Eight spring contacts in an RJ45 socket end in a plastic comb, and their tips must all sit at one height before a plug arrives. This part sees to that and shuts the socket's back. Sizes in mm: x from the centreline, y inwards from the cage's stop, z up.
- Comb: top at z 6.2, y -9.5 to -8.2. The free tips would rise to about 6.4, each pushing with less than 1 N.
- Soldered tails of the contacts, behind the comb and under this part: up to z 5.9, y -7.4 to -5.8.
- Plastic cheeks beside it: inner faces at x ±3.85 as far as y -8.2, then ±4.95.
- Metal roof at z 11.15, stepping down at y -5.6.
- The plug stops at y -9.5, but the nose of its latch, which comes in through a slot 6.3 wide, reaches further.
- Insulating and flame-retardant; it is put on from above, after soldering.
- 200,000 a year.

The underside is one flat face at z 6.2, 0.3 mm above the soldered tails. Resting on the comb, it presses all the tips about 0.2 mm down, so every contact starts from the same height. Glue holds it.

It is a straight-pull moulding in PA6 V0. The outline is stepped: narrow between the cheeks and wider behind them, with 0.1 mm at each side. The step also keeps it from sliding forwards.

A floor and a back wall, both 0.8 mm thick, close the socket up to z 11.0, 0.15 under the metal roof. Between them a recess 6.3 mm wide runs 3 mm past the plug's stop and takes the nose of the latch. The upright faces have 0.5 degrees of draft from the underside.

The model, in FreeCAD:

```python
"""Contact cap. Glued on the comb, behind the cheeks; it holds the contacts' tips at one height and closes the jack's back."""

import math

import FreeCAD as App
import Part
from FreeCAD import Vector

GAP, FIT, PLAY = 0.05, 0.1, 0.15  # at seams; round mouldings; at running fits
DRAFT = 0.5
FACE = -18
WALL = 0.8
JACK_H, JACK_Z = 6.8, 4.35
LATCH_SLOT = 6.3
CATCH_Y = FACE + 2.4
PLUG_STOP = CATCH_Y + 6.1
COMB_T = 1.3
COMB_Z = 6.2
JACK_BACK = -5.6
GROOVE_W = 0.55
CONTACT_PITCH = 1.02
TAIL_Y = (-7.2, -5.95)
TAILS = [((3.5 - i) * CONTACT_PITCH, TAIL_Y[i % 2]) for i in range(8)]  # contacts 1 to 8
BOARD_NOSE_W = 9.6
CHEEK_X = (TAILS[0][0] + GROOVE_W / 2, BOARD_NOSE_W / 2 + PLAY)


def sides(x0, x1):
    """A span in x, and its mirror image."""
    return [(x0, x1), (-x1, -x0)]


def block(x, y, z):
    """A box over three spans, drafted from its foot."""
    d = (z[1] - z[0]) * math.tan(math.radians(DRAFT))
    # A wedge narrows along y, so it is made lying down and then stood up
    wedge = Part.makeWedge(
        x[0], z[0], -y[1], -y[1] + d, x[0] + d,
        x[1], z[1], -y[0], -y[0] - d, x[1] - d,
    )
    wedge.rotate(Vector(0, 0, 0), Vector(1, 0, 0), 90)
    return wedge


(cheek, wing), back, comb, roof = CHEEK_X, JACK_BACK - GAP, PLUG_STOP + COMB_T + FIT, JACK_Z + JACK_H - PLAY

# Floor between the cheeks, and the back wall
cap = block((FIT - cheek, cheek - FIT), (PLUG_STOP, back), (COMB_Z, COMB_Z + WALL))
cap = cap.fuse(block((FIT - wing, wing - FIT), (back - WALL, back), (COMB_Z, roof)))
# Wings, with room between them for the nose of the plug's latch
for x in sides(LATCH_SLOT / 2, wing - FIT):
    cap = cap.fuse(block(x, (comb, back), (COMB_Z, roof)))

result = cap.removeSplitter()
Part.show(result)
```
